The driven wheel of a small toy sits outside its gear case, with the last gear inside. Both need to be fixed to one shaft before it goes into the case. Positions run from the floor of the inner bearing hole.

- Inner bearing: blind hole, 2.2 mm across, from 0 to 3.55 mm.
- Gear: hub from 6.35 to 9.3 mm, bore 1.97 mm.
- Outer bearing: a plate with a 2.95 mm hole, from 9.45 to 11.05 mm. It is slipped on between gear and wheel.
- Wheel: hub starts at 11.25 mm, with a blind 1.97 mm bore 5.35 mm deep.
- The wheel's load of 1.2 N acts at 14.2 mm. Torque is up to 39 mN m.
- Pressing on must not load the case, and the gear's place must not depend on the operator.
- 200,000 a year, greased, indoors.

Both hubs need a definite stop, and the outer bearing hole is wider than the hubs' bores. One collar answers both: 2.8 mm across and 1.95 mm long, it runs in the plate, and gear and wheel are pressed up against its two ends. The plate has 0.35 mm of room between them, but the shaft's inner end meets the floor of its hole before the wheel meets the plate. That leaves 0.25 mm of end play: 0.1 mm inward and 0.15 mm outward.

The rest is 2 mm wire, 16.3 mm long overall, pointed at both ends to start in the bores. Torsion at 39 mN m is 39/(π × 2³/16) = 25 MPa, and bending from wheel and gear adds less than 20 MPa, so soft steel is enough.

At 200,000 a year I upset the collar from the wire instead of turning away everything else. The shaft is then knurled under gear and wheel, so that the torque doesn't depend on the press fit alone, and nickel-plated.

The model, in CadQuery:

```python
"""Axle, along z from its inner end, which stands 0.1 mm off the floor of the inner bearing hole.
The X values count from the toy's middle; that floor lies at 32.45. The knurls aren't drawn."""

import cadquery as cq

WHEEL_X = 43.9
END_PLAY = 0.15
PIN_X = 32.5
PLATE_X = 41.9
AXLE_D = 2
AXLE_X = PIN_X + 0.05
AXLE_L = 16.3
JOURNAL_D, JOURNAL = 2.8, (PLATE_X - END_PLAY, WHEEL_X - 0.2)  # the axle's collar runs in the gear plate, and gear and wheel are pressed up to it


def axle_profile():
    """Radius and height, from the inner end."""
    r, point, (start, end) = AXLE_D / 2, 0.25, (x - AXLE_X for x in JOURNAL)
    collar = [(r + 0.1, start), (JOURNAL_D / 2 - 0.1, start), (JOURNAL_D / 2, start + 0.1), (JOURNAL_D / 2, end - 0.1), (JOURNAL_D / 2 - 0.1, end), (r + 0.1, end)]
    return [(0, 0), (r - point, 0), (r, point), (r, start - 0.1), *collar, (r, end + 0.1), (r, AXLE_L - point), (r - point, AXLE_L), (0, AXLE_L)]


axle = cq.Workplane("XZ").polyline(axle_profile()).close().revolve(360, (0, 0, 0), (0, 1, 0))

result = axle
```
